- Guides a robot's cable bundle through a hollow reducer, and keeps it off the input shaft, which turns at up to 3750 rpm.
- Datum: the reducer's output face, z 0; the reducer lies toward −z; mm.
- Output: a bore of 35.06 for centring, three M3 threads on Ø43. Around it is an opening of Ø55.
- Input shaft: bore Ø30, from z −3 to −64. It must not be touched.
- At the far end a plastic bell mouth snaps on. Its skirt is 5 long, bored Ø28, with a groove Ø28.7 in its inner 2.2. It must stay clear of the shaft's end.
- The bundle is 16 across, greased, and twists ±200° while it rubs.
- 600 a year.

The tube has to be thin, straight and smooth. It is turned from 6061-T6 with an outside of 28 mm, which leaves 1 mm all round in the spinning shaft, and a bore of 26 mm for the 16 mm bundle. Tumbling smooths it and hard anodising gives the soft alloy a skin that stands the rubbing.

A pilot of 35.02 mm centres it in the output. The pilot is only 2 mm long, so it ends 1 mm before the shaft begins. A flange 51 mm across and 2 mm thick takes the three screws.

The tube is 71 mm long and stands 7 mm out of the shaft. The bell mouth's 5 mm skirt then stays 2 mm clear of the shaft's end. A barb 0.3 mm high holds it; it still passes through the 30 mm bore at assembly.

At the flange the bore flares with a 4 mm radius, because the cables turn off there.

The part in OpenSCAD (millimetres):

```openscad
// J4 sleeve.
// Keeps the harness off the fast hollow input shaft; a pilot centres it in the
// reducer's output, and a barb at its free end holds the bush.

$fn = 96;
eps = 0.01;

cable_mouth = 4;  // radius of the edges that the harness glides on
clearance = 3.4;  // M3

// Hollow reducer
shaft = 35;
bore = 30;
bolt_pcd = 43;
bolt_count = 3;

edge = 0.3;  // chamfer of exposed edges

sleeve_gap = 1;
sleeve_wall = 1;
sleeve_flange = 2;
j4_sleeve_l = 71;
barb = 0.3;
barb_l = 2;
pilot_l = 2;

outer_r = bore / 2 - sleeve_gap;
inner_r = outer_r - sleeve_wall;
barb_r = outer_r + barb;
pilot_r = (shaft + 0.02) / 2;
flange_r = (bolt_pcd + 8) / 2;

module sleeve_profile() {
    arc_steps = 24;
    polygon([
        // barb
        [barb_r - edge, -j4_sleeve_l],
        [barb_r, -j4_sleeve_l + edge],
        [barb_r, -j4_sleeve_l + barb_l],
        // tube
        [outer_r, -j4_sleeve_l + barb_l],
        [outer_r, -pilot_l],
        // pilot
        [pilot_r - edge, -pilot_l],
        [pilot_r, -pilot_l + edge],
        [pilot_r, 0],
        // flange
        [flange_r - edge, 0],
        [flange_r, edge],
        [flange_r, sleeve_flange - edge],
        [flange_r - edge, sleeve_flange],
        // cable mouth
        for (k = [0 : arc_steps])
            let (a = 90 + 90 * k / arc_steps)
            [inner_r + cable_mouth + cable_mouth * cos(a),
             sleeve_flange - cable_mouth + cable_mouth * sin(a)],
        // inside
        [inner_r, -j4_sleeve_l + edge],
        [inner_r + edge, -j4_sleeve_l]
    ]);
}

// Bolt circle, the first hole half a step from x
module bolt_holes() {
    for (k = [0 : bolt_count - 1])
        rotate([0, 0, 180 / bolt_count + 360 * k / bolt_count])
            translate([bolt_pcd / 2, 0, -eps])
                cylinder(d = clearance, h = sleeve_flange + 2 * eps);
}

difference() {
    rotate_extrude() sleeve_profile();
    bolt_holes();
}
```
